Operators screw the ground hose onto the wash lance's inlet by hand, with up to 20 N m. The inlet is welded to a 10 x 1 mm pipe that would bend under that torque, so something must hold it still. In flight the hose, which hangs from an eye nearby, also pulls the inlet sideways, at worst with its whole 150 N.

The inlet's axis is vertical. It has a hexagon 24 mm across flats and 6 mm high, with a 22 mm thread below. The nearest solid point is the lance's rear clamp: a flat underside of 34 x 16 mm with two M4 screws, 25 mm apart across the aircraft. The inlet stands 105 mm behind the point midway between them, and the clamp's underside is 1.5 mm below the hexagon's top. The hexagon is welded on at whatever angle suits this part. It must go on from below after the lance is in place. It gets wet daily. We build 200 a year.

What holds a hexagon is a spanner, so this is one that stays on: a flat plate from the clamp's two screws to a closed hexagonal hole round the inlet. At 24.3 mm across flats the hole passes over the 22 mm thread from below and leaves 0.3 mm of play on the hexagon. The plate is 3 mm thick and so lies wholly within the 6 mm height.

The 20 N m is held by the screws, 25 mm apart, with 800 N each. In the plate it is bending in its own plane. It is 34 mm wide with a 14 mm slot down the middle to save weight, which leaves a modulus of about 540 mm3 and 37 MPa. 5052-H32 yields at about 190 MPa. Round the hexagon's corners 6 mm of metal remains. The side pull comes in flight, not together with the 20 N m. At 150 N, 105 mm behind the screws, it puts 630 N on each of them and about 60 MPa in the strips beside the slot.

Being flat, it is laser-cut in one pass with no tooling. 5052 stands up well to daily water, and it is anodised.

The part in CadQuery (millimetres):

```python
"""Inlet stay. A spanner that stays on: it holds the inlet's hexagon against the torque of the hose's nut and the hose's side pull."""

import math

import cadquery as cq

CLEAR = {3: 3.4, 4: 4.5, 5: 5.5, 6: 6.6, 8: 8.4, 10: 10.5}
BAY_FRONT = -140
PANEL_T = 2.5
CORNER_Y = (BAY_FRONT + PANEL_T + 5, 125)
INLET_Y = CORNER_Y[1]
INLET_BLOCK = (34, 16)
INLET_SCREW = 12.5
INLET_FLATS = 24
LANCE_REAR, LANCE_L, LANCE_BEND, LANCE_DROP = 200, 1500, 30, 18
STAY_T = 3
STAY_PLAY = 0.3
LANCE_TIP, LINER_END = LANCE_REAR - LANCE_L, (0, LANCE_L + LANCE_BEND, -LANCE_BEND - LANCE_DROP)
STAY_REACH = LANCE_TIP + LINER_END[1] - INLET_Y

BLOCK_SCREWS = [(s * INLET_SCREW, 0) for s in (1, -1)]

width, thick = INLET_BLOCK
head = cq.Workplane("XY").center(0, STAY_REACH).circle(INLET_FLATS / 2 + 8).extrude(STAY_T)

result = (
    cq.Workplane("XY")
    .center(0, (STAY_REACH - thick / 2) / 2)
    .rect(width, STAY_REACH + thick / 2)
    .extrude(STAY_T)
    .edges("|Z and <Y")
    .fillet(2)
    .union(head)
    .faces(">Z")
    .workplane(origin=(0, 0, STAY_T))
    .moveTo(0, STAY_REACH)
    .polygon(6, (INLET_FLATS + STAY_PLAY) / math.cos(math.pi / 6))
    .cutThruAll()
    .moveTo(0, STAY_REACH / 2)
    .slot2D(STAY_REACH - 50, 14, 90)
    .cutThruAll()
    .pushPoints(BLOCK_SCREWS)
    .hole(CLEAR[4])
)
```
